At one end of a motorised slide the lead comes in and divides, to a sensor board in the slide and to a motor beside it. This part closes that end. Datum: x along the slide, y toward the motor, z up from the underside.

- Slide end: x −30, M2.5 threads at y ±14.25, z 4.
- Board, socket and plug stand out to x −34.4, 13 wide, z 3.5 to 6.3.
- Gland: M7 × 0.75, thread 5.5 long, at y 32.9, z 6.3. Second cable hole, 6 mm, at y 25.7, z 15. Earth screw M4 at y 21.6, z 5.4.
- Nine thin cores go to the board and two to the motor. The lead arrives with its plugs on.
- Rubber bumpers for 2.5 mm holes at y ±7.6, z 17.5. They stop the slide's carriage 1.2 mm from this part.
- Two sheet covers, 0.8 mm, close the motor bay from y 19.4 to 42: a floor below and a motor cover above. They overlap at the side, y 42, and share an M1.6 screw at x −36, z 3.8.
- Room: x to −46, z 0.2 to 20.8.
- 600 a year.

The plugs already on the lead pass the gland's hole end first, but would be slow to thread through closed ducts, so every wire path behind it is open toward the slide. The cores are laid in, and the block then closes over them. It doesn't shut them in everywhere: between y ±12.6 the slide's end is open above z 6, and a core that bulges out more than 1.2 mm there is crushed by the carriage. So before the motor bay is covered, the slack must be drawn back into the gland's room, and the cores held at that end of the channel with a dab of silicone.

It is milled from 6061, 11 mm thick, and black anodised with threads, earth seat and screw seats left bare. From the slide's side I cut three connected rooms: one behind the gland, one around the board's plug, and a channel 5 mm high between them. The plug's room goes in to x −39.5, which gives the cores about 5 mm to turn behind the plug. The gland's room stops at x −36, so 5 mm of wall remain for the M7 and M4 threads.

The bumper holes run right through above the plug's room. Steps 0.8 mm deep at top and bottom, and 1.6 mm deep at the side where the two overlap, let the sheet covers lie flush. The M2.5 heads are sunk, with 3 mm of metal under them.

The model, in CadQuery:

```python
"""Cable block."""

import cadquery as cq

HEIGHT = 21
BLOCK_BOTTOM, BLOCK_TOP = 0.3, 20.5  # only the base touches the bench
EDGE, LEAD_IN, CORNER_R, POCKET_R, WIDE_POCKET_R = 0.4, 0.3, 1, 2.2, 3.2
PITCH = {1.6: 0.35, 2: 0.4, 2.5: 0.45, 3: 0.5, 4: 0.7}  # ISO metric coarse
CLEAR = {1.6: 1.8, 2: 2.2, 2.5: 2.7, 3: 3.4}
BASE_X = 30
BASE_Y = 18
END_HOLES = [(-14.25, 4), (14.25, 4)]
END_BORE, END_GRIP = 4.8, 3
BAY_Y = 19.4
WIDTH_Y = 42
CABLE_END = -41
COVER_X = -39
SHEET = 0.8
GLAND_AT, CAP_AT, EARTH_AT = (32.9, 6.3), (25.7, 15), (21.6, 5.4)
GLAND_M = 7
CAP_PIN = 6
BUMPER_HOLES = [(-7.6, 17.5), (7.6, 17.5)]
BUMPER_PIN = 2.5
WIRE_ROOM, WIRE_ROOM_X = (18.5, 37, 2, 18.8), -36  # y and z, from and to
PLUG_ROOM, PLUG_ROOM_X = (-7.5, 7.5, 1.6, 14.4), -39.5
WIRE_CHANNEL = (4, 22, 9.1, 14.1)  # y and z, from and to; open toward the base, so that the cores are laid in
COVER_SCREWS = [(-36, 3.8), (33, 3.8)]
COVER_THREAD = 3.1
FLOOR_STEP_X = -34


def span(x0, x1, y0, y1, z0, z1):
    """A box by its faces."""
    return cq.Workplane("XY", origin=(x0, y0, z0)).box(x1 - x0, y1 - y0, z1 - z0, centered=False)


def core_depth(m, depth):
    """How deep the tap drill goes for a blind thread."""
    return round(depth + 1.5 * PITCH[m] + 0.1, 1)


block = (
    span(CABLE_END, -BASE_X, -BASE_Y, WIDTH_Y, BLOCK_BOTTOM, BLOCK_TOP)
    .edges("|Z and <X")
    .fillet(CORNER_R)
    .faces("<Z or >Z")
    .edges("not >X")
    .chamfer(EDGE)
)

# the motor cover lies flush in this step
cover_step = span(COVER_X, 0, BAY_Y, WIDTH_Y + 5, BLOCK_TOP - SHEET, BLOCK_TOP).edges("|Z").fillet(CORNER_R)
# the floor's tab bears on this one
floor_step = span(FLOOR_STEP_X, 0, BAY_Y, WIDTH_Y + 5, BLOCK_BOTTOM, BLOCK_BOTTOM + SHEET).edges("|Z").fillet(POCKET_R)
cover_side = span(COVER_X, 0, WIDTH_Y - 2 * SHEET, WIDTH_Y, 0, HEIGHT)
block = block.cut(cover_step).cut(floor_step).cut(cover_side)

wire_room = span(WIRE_ROOM_X, -BASE_X, *WIRE_ROOM).edges("|X").fillet(WIDE_POCKET_R)
wire_channel = span(WIRE_ROOM_X, -BASE_X, *WIRE_CHANNEL)
plug_room = span(PLUG_ROOM_X, -BASE_X, *PLUG_ROOM).edges("|X").fillet(POCKET_R)
block = block.cut(wire_room.union(wire_channel)).cut(plug_room)

# drilled from the cable end, where the workplane's coordinates are z and y
cable_end = cq.Workplane("ZY", origin=(CABLE_END, 0, 0))
wall = WIRE_ROOM_X - CABLE_END
block = block.copyWorkplane(cable_end).pushPoints([GLAND_AT[::-1]]).hole(GLAND_M, wall)
block = block.copyWorkplane(cable_end).pushPoints([EARTH_AT[::-1]]).hole(4, wall)
block = (
    block.copyWorkplane(cable_end)
    .pushPoints([CAP_AT[::-1]])
    .cskHole(CAP_PIN, CAP_PIN + 2 * LEAD_IN, 90, wall)
)

# for the two M2.5 screws into the base's end
block = (
    block.copyWorkplane(cable_end)
    .pushPoints([spot[::-1] for spot in END_HOLES])
    .cboreHole(CLEAR[2.5], END_BORE, -BASE_X - END_GRIP - CABLE_END)
)

block = (
    block.copyWorkplane(cq.Workplane("YZ", origin=(-BASE_X, 0, 0)))
    .pushPoints(BUMPER_HOLES)
    .cskHole(BUMPER_PIN, BUMPER_PIN + 2 * LEAD_IN, 90)
)

# the cover's M1.6 thread, with its tap drill going deeper
block = (
    block.copyWorkplane(cq.Workplane("ZX", origin=(0, WIDTH_Y - 2 * SHEET, 0)))
    .pushPoints([COVER_SCREWS[0][::-1]])
    .cboreHole(1.6 - PITCH[1.6], 1.6, COVER_THREAD, core_depth(1.6, COVER_THREAD))
)

result = block
```
